- Joins the two plates of a hoist's hand lever at the short end beyond the pivot, and holds them apart.
- The lower plate is 3 mm structural steel. The post stands on its flat upper face, 46 mm from the pivot, and must be fixed before the lever shell goes on.
- The shell is 2 mm sheet, and its inner face lies 17.7 mm above the lower plate. An M6 x 12 screw enters from outside through a 6.6 mm hole, over a 1.6 mm spring washer.
- The hand's pull puts up to about 400 N sideways on the post's top.
- The shell comes off for service, so the thread is used again.
- Yearly need: 20,000. Painted together with the lower plate.

This is a spacer with a thread, so a plain round post, 17.7 mm tall once it is welded, does the job. It is projection welded to the lower plate, which leaves nothing loose when the shell is taken off. A flat foot on the flat plate would spread the current over all its 50 mm², and couldn't be welded so. The foot therefore has a ring-shaped ridge round the middle of its wall, 0.8 mm high and 1.6 mm wide at its root. It is over and above the 17.7 mm, since it melts down in the weld: the post is made 18.5 mm tall. Welding asks for a low-carbon steel, and C10C also forms cold: the post is made like a tall nut, pierced and tapped.

The diameter is 10 mm. Round an M6 thread that leaves a 2 mm wall. The side load bends the post most at its foot: 400 x 17.7 = 7,100 N mm on a section modulus of 85 mm³ is about 83 MPa. A weld as wide as the ridge's root has only 70 mm³, which makes about 101 MPa. Soft steel takes both easily.

The thread runs right through, so the tap and the chips have a way out. Of the 12 mm screw, 12 - 2 - 1.6 = 8.4 mm engages, 1.4 times its diameter.

The model, in FreeCAD:

```python
"""Lever post."""

import FreeCAD as App
import Part
from FreeCAD import Vector

END_PLAY = 0.3
SHEET = 2
PLATE = 4
CHAIN_Z = 48
GAP = 28  # between the frames
BRAKE_FRAME_Z = CHAIN_Z + GAP / 2
DECK_Z = BRAKE_FRAME_Z + PLATE
COVER_H = 27
LEVER_Z = 116
INNER_T = 3
INNER_Z = DECK_Z + COVER_H + END_PLAY
POST_D, POST_THREAD, POST_H = 10, 6, LEVER_Z - SHEET - INNER_Z - INNER_T
RIDGE_H, RIDGE_W = 0.8, 1.6  # under the foot; it melts down in the weld
outer = POST_D
inner = POST_THREAD
height = POST_H
middle = (outer + inner) / 4  # radius to the middle of the wall

profile = Part.makePolygon([
    Vector(inner / 2, 0, 0),
    Vector(inner / 2, 0, height),
    Vector(outer / 2, 0, height),
    Vector(outer / 2, 0, 0),
    Vector(middle + RIDGE_W / 2, 0, 0),
    Vector(middle, 0, -RIDGE_H),
    Vector(middle - RIDGE_W / 2, 0, 0),
    Vector(inner / 2, 0, 0),
])
result = Part.Face(profile).revolve(Vector(0, 0, 0), Vector(0, 0, 1), 360)
Part.show(result)
```
